Inside each fork of a pallet truck a push rod works the load roller. Your part is the threaded front end of that rod; at two to a truck we need 600 a year.

The rod is a steel tube, 30 outside and 18 inside, and your part becomes one piece with it. Ahead of the tube's end, 45 mm away, is the rear face of a block 50 mm long, tapped M20 right through; its pitch will follow yours. A lock nut 14 mm thick tightens against that face.

At the rod's other end is a right-hand M20 thread of 2.5 mm pitch. A fitter levels the forks by turning the rod in place, from below, and one turn should change the length by about 1 mm.

Compression is 29 kN at each lift. Stay within the rod's 30 mm diameter, because a plate lies close above.

The two threads work against each other when the rod turns, so 1 mm a turn calls for 2.5 - 1 = 1.5 mm pitch. The stud is M20 x 1.5, right-handed, turned from S355, which welds well to the tube.

A spigot of 17.6 mm, 10 long, centres it in the bore. The 30 mm collar has a chamfer at the tube's end for a butt weld that can be dressed flush.

The collar is 24 mm long and cross drilled 8 mm, so a tommy bar from below can turn the rod. That leaves 21 mm to the block: 3 where the thread runs out, 14 for the lock nut and 4 for adjustment. The threaded end is 64 mm long, which puts 43 mm into the block, over two diameters.

At the thread's root, 18.2 mm across, 29 kN gives about 112 MPa. The collar at its cross hole still has some 470 mm², or 62 MPa.

The part in OpenSCAD (millimetres):

```openscad
/* Rod stud. */

$fn = 96;

WELD_GAP = 0.4;
ROD_D = 30;
ROD_WALL = 6;
STUD_COLLAR = 24;
STUD_L = 64;

eps = 0.01;

spigot = ROD_D - 2 * ROD_WALL - WELD_GAP;
end = STUD_COLLAR + STUD_L;

// A turned piece, from the corners of its half section: [diameter, z] or [diameter, z, chamfer].
module turned(corners) {
    count = len(corners);
    points = [for (c = corners) [c[0] / 2, c[1]]];
    line = [
        for (k = [0 : count - 1])
            let (corner = corners[k], point = points[k])
            each len(corner) > 2
                ? [for (n = [points[(k + count - 1) % count], points[(k + 1) % count]])
                    point + (n - point) / norm(n - point) * corner[2]]
                : [point]
    ];
    rotate_extrude() polygon(line);
}

difference() {
    turned([
        [0, -10],
        [spigot, -10, 1],
        [spigot, 0],
        [ROD_D, 0, 1.5],
        [ROD_D, STUD_COLLAR, 0.5],
        [20, STUD_COLLAR],
        [20, end, 1.5],
        [0, end]
    ]);

    // for a tommy bar
    translate([0, 0, STUD_COLLAR / 2 + 2])
        rotate([90, 0, 0])
            cylinder(d = 8, h = ROD_D + 2 * eps, center = true);
}
```
